This is one of two crossing handles of pliers that push small pins out of car keys. Take the crossing axis as datum. The handle turns there on a 5.9 mm pin. A second 5.9 mm pin, 24 mm ahead, carries one jaw; a 3.9 mm pin, 24 mm behind, guides the other jaw's tail. All three lie on one line. The guide pin has a 3.0 mm end that passes through one side only, and its shoulder stops against the inside there.

Both jaws are 9.8 mm thick and run inside the handle. The other handle passes outside it, with 14.8 mm between its cheeks. The hole line swings from 37° (open) to 19° from the middle line. At 110 mm behind the crossing, the backs of the two handles should be at most 125 mm apart open and at least 40 mm closed.

The hand gives up to 200 N there, which puts 2,000 N on the front pin and 3,050 N on the crossing. Indoor use, sweaty hands; 10,000 a year.

The jaws must run inside and the other handle outside, so a U-channel fits: 10.3 mm inside for a 9.8 mm jaw, and 14.3 mm outside to pass through 14.8 mm. It is folded from 2 mm S355MC forming strip, which takes the mouth's 1.2 mm inside radius, needs no milling and keeps the grip light, then zinc plated.

At the crossing the front pin's 2,000 N acts on a 19.2 mm lever, about 38 N·m. Two 2 mm cheeks some 22 mm deep carry that at roughly 120 MPa.

The holes are pierced and reamed after folding, because forming would move them out of line. They are 6.0 mm at the front and crossing. The guide hole is 4.0 mm in one cheek and 3.0 mm in the other, which gives the pin's shoulder its stop.

The back's corners grow from 3.2 mm radius at the mouth to 6.5 mm in the grip, where the palm presses. The grip bends inward, so the backs stand about 111 mm apart open and 46 mm closed.

CAD program (CadQuery, mm):

```python
"""Inner handle."""

import math

import cadquery as cq

arm = 24  # centre rivet to jaw pivot, and to guide rivet
centre_d, pivot_d, guide_d = 6, 6, 4  # reamed
guide_tail_d = 3
side_play = 0.25
jaw_t = 9.8  # ground from 10 mm plate
sheet_t = 2
inside_w = jaw_t + 2 * side_play
handle_w = inside_w + 2 * sheet_t
back_line = [(19, 12.8), (72, 8.2), (106, -11.8), (153, -29.7)]
back_bends = [88, 60]
mouth_r, grip_r = 3.2, 6.5  # the back grows rounder from the mouth to the grip
form_depth, form_ahead, form_flare = 32, 56, 8  # the U before it is trimmed; it flares ahead of the mouth to leave the cheeks flat
eye_r, eye_lean = 6.6, 13
cheek_edge = [(-16.7, 5, 11), (-3.5, 13.2, 14), (19.4, 8.4, 3.5)]  # x, y, radius
grip_edge = [(0.5, -12.2, 60), (52, 1.3, 78), (102, -23.6, 100), (136.5, -37, 15), (147.8, -30.8, 6)]
cheek_end, grip_end = (21, 15), (150, -26.5)  # both edges run out through the back
joggle = sheet_t + side_play
crossing_w = handle_w + 2 * joggle
inner_holes = [(-arm, pivot_d, pivot_d), (0, centre_d, centre_d), (arm, guide_d, guide_tail_d)]


def rounded_line(path, start, corners, end):
    """Straights from start, where the path stands, to end through corners (x, y, radius)."""
    points = [cq.Vector(*p[:2]) for p in (start, *corners, end)]
    for before, corner, after, (_, _, radius) in zip(points, points[1:], points[2:], corners):
        way_in = (corner - before).normalized()
        way_out = (after - corner).normalized()
        setback = radius * math.tan(way_in.getAngle(way_out) / 2)
        bend_start = corner - way_in * setback
        bend_end = corner + way_out * setback
        path = path.lineTo(bend_start.x, bend_start.y)
        path = path.tangentArcPoint((bend_end.x, bend_end.y), relative=False)
    return path.lineTo(*end[:2])


def channel_section(place, radius, inset):
    """The outline of the filled U on a plane across the back, inset from the outside of the sheet."""
    half_w = handle_w / 2 - inset
    start, end = (-inset - form_depth, -half_w), (-inset - form_depth, half_w)
    corners = [(-inset, -half_w, radius - inset), (-inset, half_w, radius - inset)]
    return rounded_line(cq.Workplane(place).moveTo(*start), start, corners, end).close().val()


def channel_form(inset):
    """The solid inside the handle's outer face (inset 0) or inner face (inset sheet_t), untrimmed."""
    bends = [(x, y, radius) for (x, y), radius in zip(back_line[1:-1], back_bends)]
    back = rounded_line(cq.Workplane("XY").moveTo(*back_line[0]), back_line[0], bends, back_line[-1]).wire()
    straight, *grip = sorted(back.edges().vals(), key=lambda e: e.Center().x)
    way = (cq.Vector(*back_line[1]) - cq.Vector(*back_line[0])).normalized()
    across = cq.Vector(0, 0, 1).cross(way)
    mouth, waist = [cq.Plane(p, across, way) for p in (straight.startPoint(), straight.endPoint())]
    flare = math.atan2(way.y, way.x) - math.radians(form_flare)
    ahead = cq.Vector(-math.cos(flare), -math.sin(flare), 0) * form_ahead

    mouth_section = channel_section(mouth, mouth_r, inset)
    waist_section = channel_section(waist, grip_r, inset)
    return (
        cq.Workplane(obj=cq.Solid.extrudeLinear(mouth_section, [], ahead))
        .union(cq.Workplane(obj=cq.Solid.makeLoft([mouth_section, waist_section], True)))
        .union(cq.Workplane(obj=cq.Solid.sweep(waist_section, [], cq.Wire.assembleEdges(grip))))
    )


lean = math.radians(eye_lean)
side_x, side_y = eye_r * math.sin(lean), eye_r * math.cos(lean)
eye_top, eye_bottom = (-arm + side_x, side_y), (-arm - side_x, -side_y)

# trimmed to this outline
outline = rounded_line(cq.Workplane("XY").moveTo(*eye_top), eye_top, cheek_edge, cheek_end)
outline = outline.lineTo(grip_end[0], cheek_end[1]).lineTo(*grip_end)
outline = rounded_line(outline, grip_end, grip_edge[::-1], eye_bottom)
outline = outline.threePointArc((-arm - eye_r, 0), eye_top).close()

part = channel_form(0).cut(channel_form(sheet_t)).intersect(outline.extrude(crossing_w, both=True))
for x, upper_d, lower_d in inner_holes:
    rivet = cq.Workplane("XY", origin=(x, 0, 0))
    part = part.cut(rivet.circle(upper_d / 2).extrude(crossing_w))
    part = part.cut(cq.Workplane("XY", origin=(x, 0, 0)).circle(lower_d / 2).extrude(-crossing_w))

result = part
```
